We need 1,000 rotors a year to push 40 mm table tennis balls round a well and into a pipe, at up to 30 rpm and in either direction. Heights are from the gear motor's face: the balls roll on a floor at 5.5 mm, with their centres 38 mm from the shaft, in a well of 59.5 mm radius. The rotor sits on a 22 mm hub whose top is at 27 mm and which has three M4 studs standing up from it, 7 mm from the axis and 120° apart. Whatever pushes the balls must pass through a slot in the pipe's wall that is open from 21.2 to 30.8 mm. In a jam the motor gives 0.55 N m, and the balls must not be scratched.

Five fingers share out the balls. Midway between two of them a ball's centre is 38 × sin 36° = 22.3 mm from each finger's middle, or 20.6 mm from its face, and a ball needs 20. With six fingers only 17.3 mm would be left.

The fingers lie from 22 to 30 mm up. They meet the balls at about mid-height and clear the slot by 0.8 mm above and below. They reach 52 mm out, past the balls' centres, and stay 7.5 mm short of the well's wall.

Acetal is slippery and tough, and kind to the balls. If a jam catches one fingertip, the force is 0.55/0.052 = 10.6 N. At the hub, 38 mm in, a finger about 3.2 mm wide and 8 mm high then sees some 30 MPa, about half of what acetal bears.

The middle is a cap that fits 5 mm down over the hub, with a 3 mm top holed for the studs. The fingers and the cap taper by about 1° from the flat top, so a simple two-part mould releases it.

CAD program (OpenSCAD, mm):

```openscad
// Feed rotor.

$fn = 96;

CLEAR_M4 = 4.5;  // clearance hole
WALL = 2.5;  // moulded walls
DRAFT = 1;
FINGERS = 5;
FINGER_R = 52;
FINGER_W = 3.4;
FINGER_Z = [22, 30];
ROTOR_HUB_D = 22;
ROTOR_HUB_Z = [6, 27];
STIRRERS = 3;
STIRRER_R = 7;
STIRRER_ANGLE = 60;
SLOPE = tan(DRAFT);
eps = 0.01;

low = FINGER_Z[0];
top = FINGER_Z[1];
seat = ROTOR_HUB_D / 2 + 0.15;

module finger() {
    r = FINGER_W / 2;
    hull()
        for (x = [r, FINGER_R - r])
            translate([x, 0, low])
                cylinder(h = top - low, r1 = r - (top - low) * SLOPE, r2 = r);
}

module hub_seat() {
    h = ROTOR_HUB_Z[1] - low;
    translate([0, 0, low - eps])
        cylinder(h = h + eps, r1 = seat + 0.1 * (h + eps) / h, r2 = seat);
}

difference() {
    union() {
        for (k = [0 : FINGERS - 1])
            rotate([0, 0, 360 * k / FINGERS])
                finger();
        translate([0, 0, low])
            cylinder(h = top - low, r1 = seat + WALL, r2 = seat + WALL + (top - low) * SLOPE);
    }
    hub_seat();
    for (k = [0 : STIRRERS - 1])
        rotate([0, 0, STIRRER_ANGLE + 360 * k / STIRRERS])
            translate([STIRRER_R, 0, ROTOR_HUB_Z[1] - eps])
                cylinder(h = top - ROTOR_HUB_Z[1] + 2 * eps, d = CLEAR_M4);
}
```
